Right wall of a greenhouse cart's body; it carries one drive and ties the body together. Datum: floor under deck middle; y rearward, z up; outer face x −178; brackets give (y,z).
- Bearing unit outside, gearmotor inside, at (−225,140): spigot Ø60, four M8 on Ø84 at 45°; gearmotor tail M8 (−80,110/170).
- M5 at x −164: lid, underside z 325.5, y ±100/±310; pan, top z 86.5, y −285/−180/−75; floor, top z 239.5, y −25/85/195; front panels, y −373.5, z 308/261/214, sloping back below z 198 to (−310,183); rear panel, y 373.5, z 308/276/244.
- Deck post: M6, x −165, y 0.
- Pan's rear wall, y −50: M5, x −162, z 125/180.
- Cross bars, M5: (±135,296/307), (220.5/355.2,258/269).
- Brackets, M5 pairs 15 apart: (−328,298), (−335/−85,225).
- Covers, M5: (−300/−92,300), (340,308/286), (−34,306/257), (230/275,298), (0/95/182,258).
- Leads, in Ø20 grommet holes: (50/100,288).
- Tyre, x −230: 860 N up, 690 N sideways.
- Wet; 30 yearly.

One wall has to hold a drive and offer screw faces in six planes. I fold it from a single 3 mm sheet of 304, which needs no paint in wet, fertilised air and no weld. The web follows the body's outline: deep round the drive, shallow behind it.

Six flanges turn inward and reach 30 mm from the outer face, so the M5 line at 14 mm lies on flat metal beyond the bends. They also stiffen the web against the wheel's sideways load. They stop short of each other at the corners, so each can be bent alone.

The web lies between the bearing unit and the gearmotor. A 60.3 mm hole clears the spigot, and 9 mm holes let the M8 bolts clamp all three together. Screws that end in this sheet get self-clinching nuts, in 6.4 mm holes for M5 and 8.7 mm for M6, because 3 mm holds under four turns of an M5 thread.

The model, in FreeCAD:

```python
"""Right side plate."""

import math
import FreeCAD as App
import Part
from FreeCAD import Vector

RIGHT = -1
UP, DOWN, FRONT, REAR, IN = Vector(0, 0, 1), Vector(0, 0, -1), Vector(0, -1, 0), Vector(0, 1, 0), Vector(-1, 0, 0)
SKIN, PLATE = 1.5, 3
BEND_R = {SKIN: 1.5, PLATE: 4}
PLATE_FOLD = PLATE + BEND_R[PLATE]
CLEAR = {2.5: 2.7, 3: 3.4, 4: 4.5, 5: 5.5, 6: 6.6, 8: 9}
CLINCH_HOLE = {4: 5.4, 5: 6.4, 6: 8.7}
HALF_L = 375
RAIL_X = 165
RAIL_Y = 135
CORE_X = 178
BODY_TOP, SKIRT_Z, SEAM_Z = 327, 198, 227
LID_UNDER = BODY_TOP - SKIN
CHIN_Y = -312
CHIN_TOP = 182
PAN_Z = 85
BOX_REAR = -50
FLANGE, SCREW_X = 30, 164
BAR_H = 35
BRACKET_PITCH = 15
BRACKET_DROP = 25
WALL = 4
FENDER_SCREW_Y = -328
AXLE_Y = -225
TYRE_D = 280
AXLE_Z = TYRE_D / 2
HOUSING_PCD = 84
SPIGOT_D = 60
GEAR_TAIL = (60, 145)
CASTOR_Y = 289
CASTOR_H = 210
BEAM_W = 110
BEAM_H = 25
PIVOT_PLAY = 0.2
BUSH_FLANGE = 1
BLOCK_T = 20
BLOCK_Y = CASTOR_Y + BEAM_W / 2 + BUSH_FLANGE + PIVOT_PLAY + BLOCK_T / 2
FLOOR_Z = CASTOR_H + BEAM_H + 3
SEAT_Z = FLOOR_Z + SKIN
HANGER_T = 25
HANGER_Y = CASTOR_Y - BEAM_W / 2 - BUSH_FLANGE
LID_SEAL = (32, 10)
TRAY_Z = 203
TRAY_BRACKETS = (-335, -85)
SWITCH_Z = 288
SMALL_GROMMET = (20, 15, 25)

side = RIGHT

end, top, low = HALF_L - SKIN, LID_UNDER, PAN_Z + SKIN
toe, tip, fold = CHIN_Y + SKIN + 0.5, CORE_X - FLANGE, PLATE_FOLD
x, web, step = side * CORE_X, end - fold, HALF_L - 19
screw_x = side * SCREW_X

# Holes in the flanges, on their outer faces
DECK_BOLTS = [(side * RAIL_X, 0, top)]
LID_SCREWS = [(screw_x, y, top) for y in (-310, -100, 100, 310)]
FRONT_SCREWS = [(screw_x, -end, z) for z in (308, 261)]
CHIN_SCREWS = [(screw_x, -end, 214)]
REAR_SCREWS = [(screw_x, end, z) for z in (308, 276, 244)]
PAN_SCREWS = [(screw_x, y, low) for y in (-285, -180, -75)]
FLOOR_SCREWS = [(screw_x, y, SEAT_Z) for y in (-25, 85, 195)]
CARRIER_SCREWS = [(side * (SCREW_X - 2), BOX_REAR, z) for z in (125, 180)]

# Holes in the web, on its outer face
BAR_SCREWS = [(x, y, top - BAR_H + z) for y in (-RAIL_Y, RAIL_Y) for z in (5.5, 16.5)]
BAR_SCREWS += [(x, y, SEAT_Z + BAR_H - z) for y in (HANGER_Y - HANGER_T / 2, BLOCK_Y) for z in (5.5, 16.5)]
BRACKET_SCREWS = [(x, y + way * BRACKET_PITCH / 2, z)
                  for y, z in [(FENDER_SCREW_Y, BODY_TOP - WALL - BRACKET_DROP)] + [(y, TRAY_Z - PLATE + BRACKET_DROP) for y in TRAY_BRACKETS]
                  for way in (-1, 1)]
FENDER_BOLTS = [(x, y, 300) for y in (-300, -92)]
CORNER_BOLTS = [(x, 340, 308)]
CORNER_SCREWS = [(x, 340, 286)]
COVER_SPOTS = [(-34, 306), (-34, 257), (230, 298), (275, 298)]
COVER_STANDOFFS = [(x, y, z) for y, z in COVER_SPOTS]
TUB_SCREWS = [(x, y, 258) for y in (0, 95, 182)]
HOUSING_BOLTS = [(x, AXLE_Y + HOUSING_PCD / 2 * math.cos(math.radians(a)), AXLE_Z + HOUSING_PCD / 2 * math.sin(math.radians(a)))
                 for a in (45, 135, 225, 315)]
TAIL_BOLTS = [(x, AXLE_Y + GEAR_TAIL[1], AXLE_Z + way * GEAR_TAIL[0] / 2) for way in (-1, 1)]
PLUS_WAY, MINUS_WAY = 100, 50
SIDE_GROMMETS = [(x, y, SWITCH_Z) for y in (MINUS_WAY, PLUS_WAY)]


def folded(axis, at, way, start, end):
    """A flange bent off the web along axis, its outer face at the given place and its thickness going way."""

    def point(u, v):
        return Vector(u, start, v) if axis == "y" else Vector(u, v, start)

    u, v = x - side * fold, at + way * fold  # centre of the bend

    def bend(r):
        s = r * math.sqrt(0.5)
        return Part.Arc(point(u + side * r, v), point(u + side * s, v - way * s), point(u, v - way * r)).toShape()

    inner = at + way * PLATE
    profile = Part.Wire([
        bend(fold),
        Part.makeLine(point(u, at), point(side * tip, at)),
        Part.makeLine(point(side * tip, at), point(side * tip, inner)),
        Part.makeLine(point(side * tip, inner), point(u, inner)),
        bend(BEND_R[PLATE]),
        Part.makeLine(point(x - side * PLATE, v), point(x, v)),
    ])
    return Part.Face(profile).extrude((REAR if axis == "y" else UP) * (end - start))


def bore(spots, facing, d):
    """Holes through the plate below each spot on a face."""
    return [Part.makeCylinder(d / 2, PLATE, Vector(*spot), facing * -1) for spot in spots]


# The web's outer face is at -x, so its holes go along +x
edge = [(-web, top - fold), (web, top - fold), (web, SEAM_Z + 4), (step, SEAM_Z + 4), (step, SEAT_Z + fold), (BOX_REAR - fold, SEAT_Z + fold),
        (BOX_REAR - fold, low + fold), (toe, low + fold), (toe, CHIN_TOP + 2), (-web, SKIRT_Z)]
outline = Part.makePolygon([Vector(x, y, z) for y, z in edge + edge[:1]])
plate = Part.Face(outline).extrude(Vector(-side * PLATE, 0, 0))

flanges = [folded(axis, at, way, *span) for axis, at, way, span in (
    ("y", top, -1, (LID_SEAL[0] - end, end - LID_SEAL[0])),
    ("y", low, 1, (toe + 10, BOX_REAR - fold - 3)),
    ("y", SEAT_Z, 1, (BOX_REAR - SKIN, step - 4)),
    ("z", -end, 1, (SKIRT_Z + 4, top - fold - 3)),
    ("z", end, -1, (SEAM_Z + 7, top - fold - 3)),
    ("z", BOX_REAR, -1, (low + fold + 3, SEAT_Z - 28)))]
plate = plate.multiFuse(flanges).removeSplitter()

holes = bore([(x, AXLE_Y, AXLE_Z)], IN, SPIGOT_D + 0.3)
holes += bore(HOUSING_BOLTS + TAIL_BOLTS, IN, CLEAR[8])
holes += bore(BAR_SCREWS + CORNER_SCREWS, IN, CLEAR[5])
holes += bore(TUB_SCREWS + BRACKET_SCREWS + FENDER_BOLTS + CORNER_BOLTS + COVER_STANDOFFS, IN, CLINCH_HOLE[5])
holes += bore(LID_SCREWS, UP, CLINCH_HOLE[5])
holes += bore(FRONT_SCREWS + CHIN_SCREWS, FRONT, CLINCH_HOLE[5])
holes += bore(REAR_SCREWS + CARRIER_SCREWS, REAR, CLINCH_HOLE[5])
holes += bore(PAN_SCREWS + FLOOR_SCREWS, DOWN, CLINCH_HOLE[5])
holes += bore(DECK_BOLTS, UP, CLINCH_HOLE[6])
holes += bore(SIDE_GROMMETS, IN, SMALL_GROMMET[0])

result = plate.cut(holes).removeSplitter()
Part.show(result)
```
